This piston turns 12 bar air into strokes of an oil plunger, about four a second. Datum is its top face at home. The bore is 68 mm, and grooves in its wall, centred 34 mm below datum and reaching 7 mm each way, must pass air round one of two 63 x 2.5 O-rings at either end of the stroke. A stop 72 mm below datum ends travel at 30 mm. Inside works a shuttle valve with a 17.9 mm head, its lower end at 23 mm; air between the rings lifts it 6 mm. Above it a 38 mm lid, 4 mm thick, is pressed in, with a skirt down to 9 mm. Exhaust then leaves downwards. The plunger's 10.5 mm head pushes up with 2.2 kN at 30 mm, held by a 12 mm pressed collar. A return spring, 42 mm inside, acts from below. Air is moist; 8,000 a year.

It makes about four strokes a second, so I want it light: aluminium 6061, turned from bar, which also stands up to moist air. Ring grooves and shuttle bore are cut in one chucking, and the ports are drilled in a jig.

The grooves in the wall fix the rings at 4 and 29 mm. At full travel the upper ring lies at the grooves' centre, and at home the lower one is 5 mm from it, so each is bypassed in turn. A side drilling, 3 mm and then 2 mm, leads the space between the rings to the floor of the 18 mm shuttle bore.

Four 6.5 mm exhaust holes on a 28 mm circle pass between that bore and the spring. A 40 mm shoulder centres the spring.

A 20 mm hub reaches down to 42 mm, where it meets the stop after 30 mm. Its 12 mm socket takes the plunger's head and collar, and 7 mm of solid metal above it bears the thrust.

CAD program (CadQuery, mm):

```python
"""Air piston."""

import math
import cadquery as cq

POINT = math.tan(math.radians(31))  # a drill's point: depth for each mm of radius


def groove(d, root, z, width):
    """The corners of a square groove in a round of diameter d. Outlines are lists of (diameter, z), z rising."""
    return [(d, z), (root, z), (root, z + width), (d, z + width)]


AIR_BORE = 68
AIR_PISTON_FIT = AIR_BORE - 0.3
PISTON_RINGS = (-29, -4)
PISTON_SKIRT = -32
PISTON_HUB = -42
AIR_PISTON = [(19, PISTON_HUB), (20, PISTON_HUB + 0.5), (20, PISTON_SKIRT - 3), (40, PISTON_SKIRT - 3), (41, PISTON_SKIRT), (AIR_PISTON_FIT - 1, PISTON_SKIRT), (AIR_PISTON_FIT, PISTON_SKIRT + 0.5),
              *[p for z in PISTON_RINGS for p in groove(AIR_PISTON_FIT, 63.6, z - 1.65, 3.3)], (AIR_PISTON_FIT, -0.5), (AIR_PISTON_FIT - 1, 0)]
LID_D = 38
LID_T = 4
PILOT_D = 18
PILOT_FLOOR = -23
PLUNGER_SEAT = -30
PISTON_INSIDE = [(PILOT_D, PILOT_FLOOR), (PILOT_D, -10), (PILOT_D + 1, -9), (35, -9), (35, -LID_T), (LID_D, -LID_T), (LID_D, 0)]
PLUNGER_SOCKET_D = 12


def section(outline):
    """The half section that a turned outline encloses with its axis."""
    points = [(0, outline[0][1]), *[(d / 2, z) for d, z in outline], (0, outline[-1][1])]
    return cq.Workplane("XZ").polyline(points).close()


outside = section(AIR_PISTON).revolve(360, (0, 0), (0, 1))
inside = section(PISTON_INSIDE).revolve(360, (0, 0), (0, 1))

exhaust = cq.Workplane("XY", origin=(0, 0, -9)).polarArray(14, 45, 360, 4).circle(6.5 / 2).extrude(-28)

# pilot air: 3 mm from the rim, then 2 mm into the pilot bore
rim = AIR_PISTON_FIT / 2
pilot_air = (
    cq.Workplane("XZ", origin=(0, 0, PILOT_FLOOR + 1.5))
    .polyline([(rim + 0.5, 0), (rim + 0.5, 1.5), (rim - 20, 1.5), (rim - 20 - 0.5 * POINT, 1), (rim - 27, 1), (rim - 27, 0)])
    .close()
    .revolve(360, (0, 0), (1, 0))
)

plunger_socket = (
    cq.Workplane("XY", origin=(0, 0, PISTON_HUB))
    .circle(PLUNGER_SOCKET_D / 2)
    .extrude(PLUNGER_SEAT - PISTON_HUB)
)

result = outside.cut(inside).cut(exhaust).cut(pilot_air).cut(plunger_socket)
```
